- Hangs a servo, shaft down, under the chest of a walking robot. One a year.
- Datum: the shaft's axis, at the height of the tabs' lower face; x forward, z up.
- Servo: case 39.8 x 19.8 mm centred at x = 10, reaching z = 29. Tabs 54 mm long, holes 48 x 10 mm apart. Below the tabs the case goes on for 6 mm, and a rib 1.2 mm wide runs along each tab, 51 mm over both.
- Chest: a box 64 mm wide with upright sides, leaning back 5°. Its lower end is at z = 31.
- Each side offers an 8 mm hole at x = 32.8, z = 48.4, and 3.7 mm holes at (33.5, 40.5) and (32.1, 56.4).
- Load: 1.5 N m about the shaft, either way, when the servo stalls.
- The technician must reach the nuts above the tabs.

The servo sits below the chest and the only fixing holes are in the chest's sides, so a U reaches up round both. It is laser-cut and folded from 1.5 mm 5052 aluminium, 64 mm wide inside to fit the chest.

At stall the two sides take the torque as a couple: 1.5 N m / 0.0655 m = 23 N each, forward on one and backward on the other. Each side is therefore a broad plate, 66 mm long at the foot and narrowing toward the chest.

The U is open in front and behind, and there the technician reaches the nuts: with 2.5 mm of tab and 3.4 mm of nut they end at z = 5.9. A large window in each side starts above them, at z = 8.5; it saves weight and leaves rims 7 to 10 mm wide. The web has two openings beside the servo as well.

The servo's tabs lie on the web. The opening is 40.4 x 20.4 mm, with slots for the ribs. The upper screw holes follow the chest's 5° lean and are 4.2 mm, because a bend lies between each side and the servo and its scatter has to go somewhere.

The part in CadQuery (millimetres):

```python
"""Stride hanger. Here z = 0 is the underside of the web, 1.5 mm below the brief's datum."""

from math import cos, radians, sin
import cadquery as cq

PITCH = 16
BIG_HOLE, SMALL_HOLE, WIDE_HOLE = 8, 3.7, 4.2  # wide holes take up the scatter of bends
RING = PITCH / 2  # radius on which the small holes stand round a big one
SHEET, THIN_SHEET = 2, 1.5  # the inside bend radius is one thickness
CHANNEL = 32
CORNER = 2
PLAY = 0.1
SERVO_MIDDLE = 10
SERVO_LENGTH = 39.8
SERVO_WIDTH = 19.8
RIB_SPAN = 51
SERVO_HOLES = [(SERVO_MIDDLE + x, y) for x in (-24, 24) for y in (-5, 5)]
HORN_TOP = 18
SERVO_GAP = 0.3
SERVO_OPENING, RIB_SLOT = SERVO_LENGTH + 2 * SERVO_GAP, (RIB_SPAN + 1, 2)
CHEST_LEAN, SHOULDER_Z = 5, 14 * PITCH
STRIDE_SERVO_Y = 30
STRIDE_BAR_Z = -102.5  # from the hip axles
CRANK_Z = STRIDE_BAR_Z + SHEET + 2 * PLAY
STRIDE_SERVO_Z = CRANK_Z + SHEET + HORN_TOP
HANGER_BACK, HANGER_FRONT, HANGER_EAR, HANGER_RIM = 22, 44, 12, 7


def hanger_holes():
    """The chest's last big hole and the two screws beside it, as the stride hanger meets them."""
    drop = [SHOULDER_Z - 16 * PITCH + step for step in (0, -RING, RING)]
    return [(STRIDE_SERVO_Y - d * sin(radians(CHEST_LEAN)), d * cos(radians(CHEST_LEAN)) - STRIDE_SERVO_Z + THIN_SHEET) for d in drop]


# hangs the stride servo under the chest, shaft down; x points forward from the shaft
eye, *screws = hanger_holes()
width, top, sill = 2 * (CHANNEL + THIN_SHEET), eye[1] + HANGER_EAR, 2 * THIN_SHEET + HANGER_RIM
back, front, lintel = HANGER_RIM - HANGER_BACK, HANGER_FRONT - HANGER_RIM, eye[1] - HANGER_EAR - HANGER_RIM / 2

side = cq.Workplane("XZ", origin=(0, width / 2, 0))
web = cq.Workplane("XY")
servo = cq.Workplane("XY", origin=(SERVO_MIDDLE, 0, 0))

channel = (
    web.box(HANGER_BACK + HANGER_FRONT, width - 2 * THIN_SHEET, top, centered=(False, True, False))
    .edges("|X and <Z")
    .fillet(THIN_SHEET)
    .translate((-HANGER_BACK, 0, THIN_SHEET))
)
part = (
    side.polyline([(-HANGER_BACK, 0), (HANGER_FRONT, 0), (HANGER_FRONT, top), (eye[0] - HANGER_EAR, top), (-HANGER_BACK, HANGER_EAR)])
    .close()
    .extrude(width)
    .edges("|Y and (not <Z)")
    .fillet(RING / 2)
    .edges("|X and <Z")
    .fillet(2 * THIN_SHEET)
    .cut(channel)
)

window = (
    side.polyline([(back, sill), (front, sill), (front, lintel), (back + lintel - sill, lintel)])
    .close()
    .extrude(width)
    .edges("|Y")
    .fillet(CORNER)
)
part = (
    part.cut(window)
    .cut(side.pushPoints([eye]).circle(BIG_HOLE / 2).extrude(width))
    .cut(side.pushPoints(screws).circle(WIDE_HOLE / 2).extrude(width))
)

opening = servo.rect(SERVO_OPENING, SERVO_WIDTH + 2 * SERVO_GAP).extrude(THIN_SHEET).edges("|Z").fillet(1)
slots = (
    servo.rarray(1, (width + SERVO_WIDTH) / 2 - THIN_SHEET, 1, 2)
    .rect(front - back, HANGER_RIM + THIN_SHEET)
    .extrude(THIN_SHEET)
    .edges("|Z")
    .fillet(CORNER)
)
part = (
    part.cut(opening)
    .cut(servo.rect(*RIB_SLOT).extrude(THIN_SHEET))
    .cut(slots)
    .cut(web.pushPoints(SERVO_HOLES).circle(SMALL_HOLE / 2).extrude(THIN_SHEET))
)

result = part
```
